- Cover for the end of a sheet-metal fork at a toy-sized robot's shoulder. It hides the fork's ear and screws.
- Datum: the joint's axis on the ear's flat outer face, z outward, mm.
- Ear: round, R 21.5, 2 thick, with M2 threads right through at (−13, ±11) and (3, ±11). Toward the trunk it runs on, in the same plane, as a neck 24 wide: along −y on one face of the fork and +y on the other.
- Two screw heads stand on the ear at (±8, 0), 5 across and 2.1 high; they must not be touched.
- A decorative cap, 24 x 27, is later bonded on the outside, centred on (−5, 0). Its two pegs, 2.9 across and 1.8 long, stand at (−5, ±6). The cap has holes over the M2 threads.
- No joint torque passes through; expect a thumb's push of about 30 N.
- Front and back of both shoulders need one: 8,000 a year.

At 8,000 a year, with only a thumb's push to carry, this is a plain PC-ABS moulding. It is symmetrical about the x axis, so one shape fits the front and back of both shoulders.

The disc is 47 mm across and covers the 43 mm ear with 2 to spare all round, except where the neck runs on under its rim. It stands 4.35 high. A 2 mm skin leaves a hollow 2.35 deep, so the 2.1 mm screw heads clear it by 0.25. The outer edge is rounded to 3.2, since hands brush past it.

Four 8 mm bosses rest on the ear and carry the push straight into the metal. Each has a 2.4 hole, and a 5.5 sink leaves 2 mm under the head. An M2 x 4 screw then just fills the 2 mm thread. Two 3.1 holes take the cap's pegs. The mould parts at the seating face, and hollow, bosses and sinks all lie along its opening direction.

CAD program (FreeCAD, mm):

```python
"""Shoulder disc. z = 0 is the fork's middle plane; the ear's outer face, on which the disc sits, is at z = DISC_SEAT = 22.65."""

import math
import FreeCAD as App
import Part
from FreeCAD import Vector

WALL = 2
DRAFT = 1
RIB_DRAFT = 0.6
PLAY = 0.15  # a side, round a nested part
HORN_Z = 20.5
HORN_SINK = 5.5
SHEET = 2
FORK_CLEAR = 2.4
FORK_Z = HORN_Z + PLAY  # the inside of a sheet fork
DISC_R = 23.5
DISC_TOP = 27
CAP_X = -5
CAP_SCREWS = [(-5 + x, y) for x in (-8, 8) for y in (-11, 11)]


def lean(height, draft):
    return abs(height) * math.tan(math.radians(draft))


def rod(x, y, d, z0, z1):
    return Part.makeCylinder(d / 2, abs(z1 - z0), Vector(x, y, min(z0, z1)))


def post(x, y, d, tip, root, draft=RIB_DRAFT):
    """A boss or core pin, d across at its tip and thicker toward its root."""
    return Part.makeCone(d / 2, d / 2 + lean(root - tip, draft), abs(root - tip), Vector(x, y, tip), Vector(0, 0, root - tip))


DISC_SEAT = FORK_Z + SHEET


def disc_body(inset=0):
    top = DISC_TOP - inset
    solid = post(0, 0, 2 * (DISC_R - inset), top, DISC_SEAT - bool(inset), DRAFT)
    return solid.makeFillet(3.2 - inset, [e for e in solid.Edges if abs(e.CenterOfMass.z - top) < 0.01])


disc = disc_body().cut(disc_body(WALL))
disc = disc.fuse([post(x, y, 8, DISC_SEAT, DISC_TOP - 1) for x, y in CAP_SCREWS]).removeSplitter()
for x, y in CAP_SCREWS:
    disc = disc.cut([rod(x, y, FORK_CLEAR, DISC_SEAT - 1, DISC_TOP), post(x, y, HORN_SINK, DISC_SEAT + WALL, DISC_TOP + 1)])
disc = disc.cut([rod(CAP_X, s * 6, 3.1, DISC_SEAT, DISC_TOP + 1) for s in (-1, 1)])

result = disc.removeSplitter()
Part.show(result)
```
